Two small air actuators turn the hook shafts of a pallet shuttle, and this part holds them at the end of the shuttle's steel arm. Measured from the midpoint between the two shaft axes, the axes lie 20 mm to either side and the arm's flat top, 30 mm wide, lies 44 mm below. Each actuator is 34 mm in diameter, has a 6 mm shaft and two M4 threads 8 mm deep, 12 mm above and below its axis. The hook shafts are 16 mm in diameter and begin 13 mm from the actuators' mounting face. Pallets pass overhead, 21 mm above the axes. Each actuator gives 0.4 N m; other supports take the hooks' thrust. Coolant drips on everything here. One is fitted to each machine, 120 a year.

The loads are tiny: 0.4 N m on screws 24 mm apart is 17 N. Position and room decide the shape, so a flat plate welded upright on the arm is enough. It is laser cut from S235, which welds to the arm without preparation. Both are painted after welding, against the coolant.

The plate is 10 mm thick. That leaves 3 mm before the hook shafts begin, and an M4 x 16 screw reaches 6 mm into the actuator. The screws' heads are 4 mm high and 7 mm wide, so they reach 1 mm past the shafts' ends and clear them sideways by 12 - 8 - 3.5 = 0.5 mm. Play in the 4.5 mm holes can take half of that: turn both hook shafts by hand once the screws are tight.

A stem as wide as the arm, 30 mm, rises to a head of 66 x 34 mm. The head is exactly as high as an actuator, so it ends 17 mm above the axes and passes 4 mm under the pallets.

The shaft holes are 8 mm for a 6 mm shaft: the plate carries the actuators but never rubs on what turns. All six holes are cut or drilled square to one face, so there is nothing to mill.

CAD program (build123d, mm):

```python
"""Actuator lug."""

import math
from build123d import *

TABLE_Z = 800
PALLET_Z, PALLET_LIFT = TABLE_Z + 46, 4  # the pallet's underside when clamped, and how far it is lifted to travel
LANE_Z = PALLET_Z + PALLET_LIFT
SHUTTLE_ARM_Z = (740, 785)
HOOK_Y = 20
HOOK_Z = LANE_Z - 21
ADD = Mode.ADD
CUT = Mode.SUBTRACT
RIGHT = (1, 0, 0)
BACK = (0, 1, 0)
UP = (0, 0, 1)
SIDES = (-1, 1)
WAY = {"X": RIGHT, "Y": BACK, "Z": UP}


def across(axis, at):
    """The sketch plane square to an axis. Its coordinates are y, z for X; x, z for Y; x, y for Z."""
    return {"X": Plane.YZ.offset(at), "Y": Plane.XZ.offset(-at), "Z": Plane.XY.offset(at)}[axis]


def either(*offsets, about=0):
    return [about + s * v for v in offsets for s in SIDES]


def outline(points):
    """A face within the corners (u, v), rounded where a radius follows."""
    if sum(p[0] * q[1] - q[0] * p[1] for p, q in zip(points, [*points[1:], points[0]])) < 0:
        points = points[::-1]
    corners, turns = [Vector(p[0], p[1]) for p in points], []
    for k, corner in enumerate(corners):
        r = points[k][2] if len(points[k]) > 2 else 0
        a, b = (corners[k - 1] - corner).normalized(), (corners[(k + 1) % len(corners)] - corner).normalized()
        half = math.radians(a.get_angle(b)) / 2
        turns.append([corner + a * (r / math.tan(half)), corner + (a + b).normalized() * (r / math.sin(half) - r), corner + b * (r / math.tan(half))] if r else [corner])
    edges = []
    for turn, after in zip(turns, [*turns[1:], turns[0]]):
        if len(turn) == 3:
            edges.append(Edge.make_three_point_arc(*turn))
        if (turn[-1] - after[0]).length > 1e-6:
            edges.append(Edge.make_line(turn[-1], after[0]))
    return Face(Wire(edges))


def prism(axis, span, *outlines, mode=ADD):
    """Extrudes outlines along an axis, over the span."""
    extrude([across(axis, min(span)) * outline(o) for o in outlines], max(span) - min(span), dir=WAY[axis], mode=mode)


def rod(axis, span, d, *centres, mode=ADD):
    """Round bosses or holes along an axis."""
    discs = [across(axis, min(span)) * Pos(*c) * Face(Wire.make_circle(d / 2)) for c in centres or [(0, 0)]]
    extrude(discs, max(span) - min(span), dir=WAY[axis], mode=mode)


CLEARANCE = {4: 4.5, 4.8: 5.5, 5: 5.5, 6: 6.6, 8: 9, 10: 11, 12: 13.5, 16: 17.5, 24: 26}


def lug_outline(low, high):
    half = [(15, SHUTTLE_ARM_Z[1] - HOOK_Z), (15, low, 3), (HOOK_Y + 13, low, 3), (HOOK_Y + 13, high, 3)]
    return half + [(-p[0], *p[1:]) for p in half[::-1]]


with BuildPart() as lug:
    prism("X", (-10, 0), lug_outline(-17, 17))
    rod("X", (-10, 0), 8, *[(y, 0) for y in either(HOOK_Y)], mode=CUT)
    rod("X", (-10, 0), CLEARANCE[4], *[(y, z) for y in either(HOOK_Y) for z in either(12)], mode=CUT)

result = lug.part
```
